At each end of a hand mower's reel, a ball bearing of 28 x 15 x 7 mm must be carried by a 2 mm steel side plate with a 30.1 mm hole. Measured inward from the plate's inner face, the bearing lies between 3 and 10 mm, the reel's blades begin at 18 mm, and a wave washer of 27.6 x 23 mm, 1.4 mm high under 40 N, sits between the outer ring and the plate; a 15 mm shaft runs out through the hole to a pinion whose face is 3 mm outward of the same datum. The outer ring must slide lengthwise while carrying about 200 N radially, in damp and grit, and 100,000 are needed a year.

The piece has to locate a sliding bearing in sheet too thin to hold it. It is cold headed as a cup from C10C, a low-carbon steel that welds well to the plate, and pierced; the bore is then turned, because the sliding fit needs 28.02 mm.

The bore is 8.9 mm deep. Its floor lies 1.6 mm inside the plate's face, which leaves exactly 1.4 mm for the washer behind the bearing. A 23 mm hole supports the washer's full width and clears the shaft by 4 mm all round.

A 30 mm spigot centres the seat in the plate. At 2.5 mm long it passes through the sheet and stops 0.5 mm short of the pinion. The 34 mm body leaves a shoulder about 2 mm wide for the weld and a 3 mm wall round the bearing. A 0.5 mm chamfer leads the bearing in.

The model, in OpenSCAD:

```openscad
/*
Bearing seat. z = 0 is the plate's inner face and z runs outward, so the bearing lies at negative z.

BEARING_X and PLATE_X count from the mower's middle; the plate's inner face at the seat lies PANEL_H inward of PLATE_X.
*/

$fn = 96;

BEARING_X = 186;
BEARING_D = 28;
BEARING_W = 7;
WAVE_GAP = 1.4;
SEAT_D = 34;
SEAT_BORE = BEARING_D + 0.02;  // the outer ring slides in it
SEAT_SPIGOT = 30;
SEAT_SPIGOT_L = 2.5;
SEAT_LIP = 23;
SEAT_CHAMFER = 0.5;
PLATE_X = 202;
PANEL_H = 6;
INNER_X = PLATE_X - PANEL_H;
SEAT_MOUTH = BEARING_X - 0.5 - INNER_X;
SEAT_FLOOR = BEARING_X + BEARING_W + WAVE_GAP - INNER_X;

module seat() {
    rotate_extrude()
        polygon([
            [SEAT_BORE / 2 + SEAT_CHAMFER, SEAT_MOUTH],
            [SEAT_D / 2, SEAT_MOUTH],
            [SEAT_D / 2, 0],
            [SEAT_SPIGOT / 2, 0],
            [SEAT_SPIGOT / 2, SEAT_SPIGOT_L],
            [SEAT_LIP / 2, SEAT_SPIGOT_L],
            [SEAT_LIP / 2, SEAT_FLOOR],
            [SEAT_BORE / 2, SEAT_FLOOR],
            [SEAT_BORE / 2, SEAT_MOUTH + SEAT_CHAMFER]
        ]);
}

seat();
```
